A patrol robot's steered axle needs its upper member, which also carries the steering actuator. The datum is the axle's centre, with x across the robot and y toward its middle.
- Kingpin bushes, 18 mm outside, at x ±246, y 0.
- Two steel webs, 8 mm thick, meet it from below at y ±66 to ±74, x −60 to +60.
- The actuator stands on top at (0, −10). Its 50 mm output passes down through the arm; four M6 screws lie on a 96 mm circle at 45°.
- M8 screws that stop the steering lever enter from below at (±65.7, −8).
- M8 screws pass through at (±72, −46) to fix the axle where it doesn't rock.
- Where it rocks, rubber buffers 40 mm across press on its top at (±72, ±46), with up to 2.8 kN on the pair at either side.
- Bulkheads stand 152 mm apart. Tyres of 416 × 102 mm, with their middle 43 mm outside the kingpins, turn 46°.
- Up to 700 N, up or down, at each kingpin; steering torque 140 N m at peak.
- Outdoors, wet. Two per robot, 80 a year.

Everything that mates here is flat or a hole, so the arm is one laser-cut plate of S355. At 10 mm it also gives the M6 screws and the lever's M8 stop screws their thread, with no nuts to hold.

The plate is 148 mm wide over the webs and tapers to the kingpins, which keeps it clear of the tyres at full lock. A long triangular window on each side runs parallel to the outer edge and leaves two strips 21 mm wide, or 22 mm measured along y. The worst section is at the window's wide end: 700 N × 142 mm on 733 mm³ gives 136 MPa, well below the steel's 355.

The actuator's output turns in a 54 mm hole, 2 mm clear all round. At peak torque its four screws share 140 N m / 0.048 m, or 730 N each. The kingpin seats are reamed after welding, in line with those below.

CAD program (build123d, mm):

```python
"""Upper arm. z starts at its underside, 71 mm above the axle's centre."""

import math
from build123d import *

X = Vector(1, 0, 0)
Z = Vector(0, 0, 1)
CLEAR = {3: 3.4, 4: 4.5, 5: 5.5, 6: 6.6, 8: 9, 10: 11}
KING_X = 246
ARM_T = 10
ARM_HALF_X = 60
ARM_HALF_Y = 74
ARM_END_R = 17
LEVER_Y = -10
LEVER_SPREAD = 26
LEVER_REACH = 52
LEVER_HUB_R = 28
LEVER_END_R = 12
LOCK = 45
STOP_PAST = 1
ACTUATOR_SCREW_R = 48
BUFFER_X = 72
BUFFER_Y = 46


def level(z, way=1):
    return Plane((0, 0, z), x_dir=X, z_dir=Z * way)


def meet(p, q, r):
    a, b, c = p.z_dir, q.z_dir, r.z_dir
    return (b.cross(c) * a.dot(p.origin) + c.cross(a) * b.dot(q.origin) + a.cross(b) * c.dot(r.origin)) / a.dot(b.cross(c))


def bounded(plane, *sides):
    """The corners where successive sides meet on a plane."""
    return [meet(plane, a, b) for a, b in zip(sides, sides[1:])]


def outline(points, radii=0):
    """A flat face through corners, each rounded by its radius."""
    points = [Vector(p) for p in points]
    radii = radii if isinstance(radii, (list, tuple)) else [radii] * len(points)
    turns = []
    for k, (p, r) in enumerate(zip(points, radii)):
        a, b = (points[k - 1] - p).normalized(), (points[(k + 1) % len(points)] - p).normalized()
        half = math.radians(a.get_angle(b)) / 2
        turns.append((p + a * (r / math.tan(half)), p + (a + b).normalized() * (r / math.sin(half) - r), p + b * (r / math.tan(half))) if r else (p,))
    edges = []
    for turn, after in zip(turns, turns[1:] + turns[:1]):
        edges += [Edge.make_three_point_arc(*turn)] * (len(turn) > 1) if len(turn) > 1 else []
        if (turn[-1] - after[0]).length > 1e-6:
            edges.append(Edge.make_line(turn[-1], after[0]))
    return Face(Wire(edges))


def slab(plane, points, thick, radii=0):
    return Solid.extrude(outline(points, radii), plane.z_dir * thick)


def polar(r, count, start=0):
    turns = count if isinstance(count, tuple) else [start + k * 360 / count for k in range(count)]
    return [(r * math.cos(math.radians(a)), r * math.sin(math.radians(a))) for a in turns]


def holes(plane, spots, d, depth=None, sink=0, pointed=False):
    """Holes from a plane inward: through if no depth is given; a blind one ends flat, or in the drill's point."""
    tools = []
    for x, y in spots:
        r, deep = d / 2, depth or 14
        mouth = [(sink / 2, 0), (r, r - sink / 2)] if sink else [(r, 0)]
        half = [(0, 0), *mouth, (r, -deep), (0, -deep - 0.3 * d * pointed)]
        tools.append(Solid.revolve(outline([(a, 0, b) for a, b in half]), 360, Axis.Z).moved(plane.location * Pos(x, y)))
    add(tools, mode=Mode.SUBTRACT)


def window(plane, points, radii, reach=6):
    add(slab(plane, [Vector(p) - plane.z_dir * reach / 2 for p in points], reach * 1.5, radii), mode=Mode.SUBTRACT)


def tangent_hull(circles):
    """The corners and radii of the outline round circles (x, y, r), taken anticlockwise."""
    lines = []
    for (ax, ay, ar), (bx, by, br) in zip(circles, circles[1:] + circles[:1]):
        turn = math.atan2(by - ay, bx - ax) - math.acos((ar - br) / math.hypot(bx - ax, by - ay))
        normal = Vector(math.cos(turn), math.sin(turn))
        lines.append(Plane(Vector(ax, ay) + normal * ar, z_dir=normal))
    return bounded(Plane.XY, lines[-1], *lines), [c[2] for c in circles]


def plate_round(circles, thick):
    corners, radii = tangent_hull(circles)
    add(slab(Plane.XY, corners, thick, radii))


def axle_arm(window_end):
    x, y = ARM_HALF_X + 2, ARM_HALF_Y - 10
    plate_round([(KING_X, 0, ARM_END_R), (x, y, 10), (-x, y, 10), (-KING_X, 0, ARM_END_R), (-x, -y, 10), (x, -y, 10)], ARM_T)
    for s in (-1, 1):
        window(Plane.XY, [(s * 96, -42, 0), (s * window_end, 0, 0), (s * 96, 42, 0)], 8, 16)
    holes(level(ARM_T), [(-KING_X, 0), (KING_X, 0)], 18)


def lock_stops():
    """Where two M8 screw heads meet the lever's flanks, just past full lock."""
    flank = math.atan2(LEVER_REACH, LEVER_SPREAD) - math.acos((LEVER_HUB_R - LEVER_END_R) / math.hypot(LEVER_SPREAD, LEVER_REACH))
    at = (Vector(LEVER_SPREAD, LEVER_REACH) + Vector(math.cos(flank), math.sin(flank)) * (LEVER_END_R + 6.5)).rotate(Axis.Z, -LOCK - STOP_PAST)
    return [(s * at.X, at.Y + LEVER_Y) for s in (-1, 1)]


with BuildPart() as arm:
    axle_arm(232)
    holes(Plane((0, LEVER_Y, ARM_T)), [(0, 0)], 54)
    holes(Plane((0, LEVER_Y, ARM_T)), polar(ACTUATOR_SCREW_R, 4, 45), 6)
    holes(level(ARM_T), lock_stops(), 8)
    holes(level(ARM_T), [(s * BUFFER_X, -BUFFER_Y) for s in (-1, 1)], CLEAR[8])

result = arm.part
```
